This plate closes the operator's end of a rail cart and carries the controls. Datum: its top middle, at the deck's underside; x to the right, drop downwards.

- Side beams behind it: x 316 to 592 each side, 277 deep.
- Buffers, 100 wide x 50 high, strike at x ±546, drop 261, with about 11 kN each.
- A fixed cam passes below at x 250 to 266, its top at drop 283.
- At drop 140: 22 mm devices (IEC 60947-5-1) at x -205, -130, -55 and 52; an M10 potentiometer at 125; a 52 mm meter at 212. The 22 mm devices clamp 1 to 6 mm, including a 1.5 mm legend holder and paint.
- Range sensor 31 x 66 looks out at x 0, drop 56.
- Charging socket at x -231, top at drop 217, on a bracket with two M4 screws 50 apart at drop 204.
- M16 x 1.5 pendant socket at x 288, drop 206.

Indoors, dusty. 60 a year.

One laser-cut plate of 6 mm S235 does the work of end wall and panel, welded to deck and beams.

The buffers set the depth at the corners: they reach down to 286 mm, so the plate goes to 287. In the middle it rises to 216, which clears the cam by 67 mm and leaves the charging socket free below the edge. The slopes between run from x 268 to 322.

Six millimetres suits the buffers but not the 22 mm devices: with legend holder and paint they would have to clamp 7.7 mm. So the plate is spot-faced from behind to 3.5 mm over 52 mm circles, which brings the grip to about 5.2. Each of these holes has a notch that stops its device from turning.

The sensor gets a 38 x 78 mm window with relieved corners. The pendant socket screws into a tapped hole; the potentiometer and meter have plain ones.

CAD program (OpenSCAD, mm):

```openscad
// Control plate. Origin at the top middle of its back; x to the right, y up, so a drop is a negative y, and z toward the operator.

$fn = 96;
eps = 0.01;

DECK = 1200;
PLATE = 6;
OVERHANG = 8;
OUTER = DECK / 2 - OVERHANG;
SKIRT = 287;
WAIST = 216;
SKIRT_CHAMFER = 10;
WAIST_X = 268;
BEAM_X = 322;
WEB_H = SKIRT - SKIRT_CHAMFER;
ROW = 140;
LAMP_X = -205;
KEY_X = -130;
STOP_X = -55;
SELECTOR_X = 52;
KNOB_X = 125;
METER_X = 212;
DEVICE_HOLE = 22.5;  // IEC 60947-5-1: 22.3 +0.4, notch 3.2 +0.2
NOTCH_W = 3.4;
NOTCH_TOP = 13.1;
POT_HOLE = 10.5;
METER_HOLE = 52.5;
DEVICE_X = [LAMP_X, KEY_X, STOP_X, SELECTOR_X];
SEAT_D = 52;  // the plate is spot-faced from behind: with legend holder and paint a device clamps 5.2, where it takes 1 to 6
SEAT_T = 3.5;
WINDOW = [38, 78];
WINDOW_DROP = 54;
WINDOW_RELIEF = 5;
SOCKET_X = -231;
SOCKET_SCREWS = 50;
SOCKET_SCREW_DROP = 204;
JACK_X = 288;
JACK_DROP = 206;
JACK_D = 16;
CLEARANCE_M4 = 4.5;

// The four corners of a rectangle.
module grid(pitch) {
    for (i = [-1, 1], j = [-1, 1])
        translate([i * pitch[0] / 2, j * pitch[1] / 2])
            children();
}

// The plate's outline: deep at the side beams, raised between them, with the sensor's window.
module end_outline() {
    side = [
        [WAIST_X, -WAIST],
        [BEAM_X, -SKIRT],
        [OUTER - SKIRT_CHAMFER, -SKIRT],
        [OUTER, -WEB_H],
        [OUTER, 0]
    ];
    difference() {
        polygon(concat(side, [for (i = [len(side) - 1 : -1 : 0]) [-side[i][0], side[i][1]]]));
        translate([0, -WINDOW_DROP]) {
            square(WINDOW, center = true);
            grid([WINDOW[0] - 2, WINDOW[1] - 2])
                circle(d = WINDOW_RELIEF);
        }
    }
}

module device_hole() {
    circle(d = DEVICE_HOLE);
    translate([-NOTCH_W / 2, 0])
        square([NOTCH_W, NOTCH_TOP]);
}

difference() {
    linear_extrude(PLATE)
        difference() {
            end_outline();
            for (x = DEVICE_X)
                translate([x, -ROW])
                    device_hole();
            translate([KNOB_X, -ROW])
                circle(d = POT_HOLE);
            translate([METER_X, -ROW])
                circle(d = METER_HOLE);
            for (i = [-1, 1])
                translate([SOCKET_X + i * SOCKET_SCREWS / 2, -SOCKET_SCREW_DROP])
                    circle(d = CLEARANCE_M4);
            translate([JACK_X, -JACK_DROP])
                circle(d = JACK_D);  // M16 x 1.5
        }
    for (x = DEVICE_X)
        translate([x, -ROW, -eps])
            cylinder(d = SEAT_D, h = PLATE - SEAT_T + eps);
}
```
